Piston rod for the leg of a hopping robot, one off. Everything on it stops dead at each landing, so the rod may weigh 160 g at most.

Lengths are from the tip that seats inside the piston:
- Piston: a blind bore with a 9 mm floor, M10 x 1 from 1.5 to 16 mm, then a 10.5 mm clearance bore. Air from the cylinder's lower chamber, at up to 6 bar, stands in the clearance.
- Cap: the rod slides at 1.8 m/s and more in a PTFE-lined bush of 9.99 to 10.06 mm and a rubber seal.
- Foot: a thin nut, a bush and an adapter share an M10 x 1 thread from 350 mm to 374.3 mm, where the adapter's thread ends.
- The rod must be tightened into the piston before the foot goes on.

Loads: 650 N along the rod, and 43 N sideways at the sole, 337 mm below the bush's mouth.

A solid 10 mm steel rod of this length weighs about 228 g, so the rod has to be a tube. With a 7 mm bore it weighs 115 g. The bore is open at both ends, so the piston's thread is assembled with anaerobic sealant; dry, it would let the lower chamber's air through the rod and into the foot.

The side load bends it with 43 N × 337 mm = 14.5 N m. The tube's section modulus is 73 mm³, which gives about 200 MPa, and the 650 N adds 17. Heat-treated 42CrMo4 carries that with ample reserve.

Both ends are threaded on the lathe. The running length is ground to 9.94 mm and hard-chromed to 9.96, which leaves 0.03 to 0.10 mm in the bush and gives the seal a hard, smooth surface.

At the piston end a plain tip of 8.7 x 4.5 mm passes the last threads and seats on the bore's floor, so the landing force goes through metal faces and not through the thread. At the other end are 25 mm of thread and two flats, 9 mm apart and 5 mm long, for a spanner; the adapter later covers them.

The part in CadQuery (millimetres):

```python
"""Leg rod. A ground and chromed tube, which keeps the unsprung mass low; M10 x 1 at both ends, and spanner flats at the foot's."""

import cadquery as cq

LEAD = 0.5
ROD_D, ROD_L = 10, 374
CAP_D = 32
ROD_SEAT = 36
ROD_ROOM = 20
ROD_TIP_D = 8.7
ROD_TIP_L = 4.5
LEG_ROD_D, LEG_ROD_BORE, FOOT_THREAD_L, ROD_FLATS, ROD_FLATS_L = 9.94, 7, 25, 9, 5  # 9.96 once it is chromed


def flats(size, z, length):
    """Two blocks from z upward that leave the given size across the flats."""
    x = (size + CAP_D) / 2
    return (
        cq.Workplane("XY", origin=(0, 0, z))
        .pushPoints([(x, 0), (-x, 0)])
        .rect(CAP_D, CAP_D)
        .extrude(length)
    )


rod = (
    cq.Workplane("XY", origin=(0, 0, ROD_TIP_L))
    .circle(ROD_D / 2)
    .extrude(ROD_SEAT - ROD_ROOM - ROD_TIP_L)
    .faces(">Z")
    .workplane()
    .circle(LEG_ROD_D / 2)
    .extrude(ROD_L - FOOT_THREAD_L - (ROD_SEAT - ROD_ROOM))
    .faces(">Z")
    .workplane()
    .circle(ROD_D / 2)
    .extrude(FOOT_THREAD_L)
    .faces(">Z")
    .edges()
    .chamfer(LEAD)
    .faces("<Z")
    .edges()
    .chamfer((ROD_D - ROD_TIP_D) / 2)
    .faces("<Z")
    .workplane()
    .circle(ROD_TIP_D / 2)
    .extrude(ROD_TIP_L)
    .faces("<Z")
    .workplane()
    .hole(LEG_ROD_BORE)
    .cut(flats(ROD_FLATS, ROD_L - ROD_FLATS_L, ROD_FLATS_L))
)

result = rod
```
